A robot joint's output bearing has to be clamped into the front of its housing, and the joint sealed there. The housing is 94 mm across with an 80 mm bore and eight M3 threads, 6.5 mm deep, on an 86 mm circle. The bearing's outer race, 65.2 to 80 mm across, lies nominally 1 mm below the housing's face, but the stack behind it varies by about 0.12 mm either way. A rotary seal, 70 × 78 × 4 mm, needs a seat facing outward. The next link turns 6 mm in front of the housing's face. The bearing sees a tilting moment of up to 100 N m. The outside is wiped with disinfectant. Yearly need: 240.

I turn this ring from aluminium tube, because pilot, clamping face and seal seat must share one axis. The flange is 94 mm across and 5.5 mm thick, which leaves 0.5 mm to the turning link. Its rim and front are painted against the disinfectant; the seal's pocket, the screws' seats and all that meets housing or race stay bare.

A 79.96 mm pilot enters the housing and presses the race by 0.03 mm before the flange seats. As the stack varies more than that, the pilot's end is faced to suit each measured joint. Facing only shortens it, though, and a race that lies 1.12 mm deep needs 1.15 mm: a pilot of the nominal 1.03 mm would stop 0.09 mm short of it and leave the bearing loose. So the pilot is first turned 1.2 mm long, as the model has it, and then faced to the measured depth plus 0.03 mm, which takes off 0.05 to 0.29 mm. Its chamfer is 0.47 mm, so that at least 0.18 mm of it outlasts the facing. Its bore is 72 mm, so it touches only the outer race.

The seal sits in a pocket 78 mm wide and 4 mm deep. Eight screw heads sink 3.2 mm into the flange, clear of the moving link; about 1 mm of wall remains on each side of them. The tilting moment adds roughly 4 × 100 / (8 × 0.086) = 580 N to the most loaded screw.

The model, in CadQuery:

```python
"""Large bearing ring. z = 0 is the face of the next link, and z points into the housing, whose face is z = 6."""

import cadquery as cq

CLEARANCE = {3: 3.4}
COUNTERBORE = {3: 6}
SLIP = 0.04
PINCH = 0.03  # the faces that clamp a crossed-roller bearing are turned to suit the measured stack, and press by this much
FACING_STOCK = 0.17  # on the pilot's end, over its nominal length; the end is faced to each measured joint before the ring is fitted
barrel = 94
screws = 8
seal = 78
ring_bore = 72
ring_circle = 86
roller = (50, 80, 13)
JOINT_GAP = 0.5
FRONT_Z = 6
ROLLER_Z = 7
SEAL_WIDTH = 4


def bearing_ring_section():
    """Clamps the bearing's outer race and the stack behind it, and holds the rotary seal."""
    pilot, floor = (roller[1] - SLIP) / 2, JOINT_GAP + SEAL_WIDTH
    end = ROLLER_Z + PINCH + FACING_STOCK
    chamfer, end_chamfer = 0.3, 0.3 + FACING_STOCK
    return (
        cq.Workplane("XZ")
        .polyline([
            (seal / 2 + chamfer, JOINT_GAP),
            (barrel / 2 - chamfer, JOINT_GAP),
            (barrel / 2, JOINT_GAP + chamfer),
            (barrel / 2, FRONT_Z),
            (pilot, FRONT_Z),
            (pilot, end - end_chamfer),
            (pilot - end_chamfer, end),
            (ring_bore / 2, end),
            (ring_bore / 2, floor),
            (seal / 2, floor),
            (seal / 2, JOINT_GAP + chamfer),
        ])
        .close()
    )


RING_SINK = 3.2

result = (
    bearing_ring_section()
    .revolve(360, (0, 0, 0), (0, 1, 0))
    .faces("<Z")
    .workplane(origin=(0, 0, JOINT_GAP))
    .polarArray(ring_circle / 2, 0, 360, screws)
    .cboreHole(CLEARANCE[3], COUNTERBORE[3], RING_SINK)
)
```
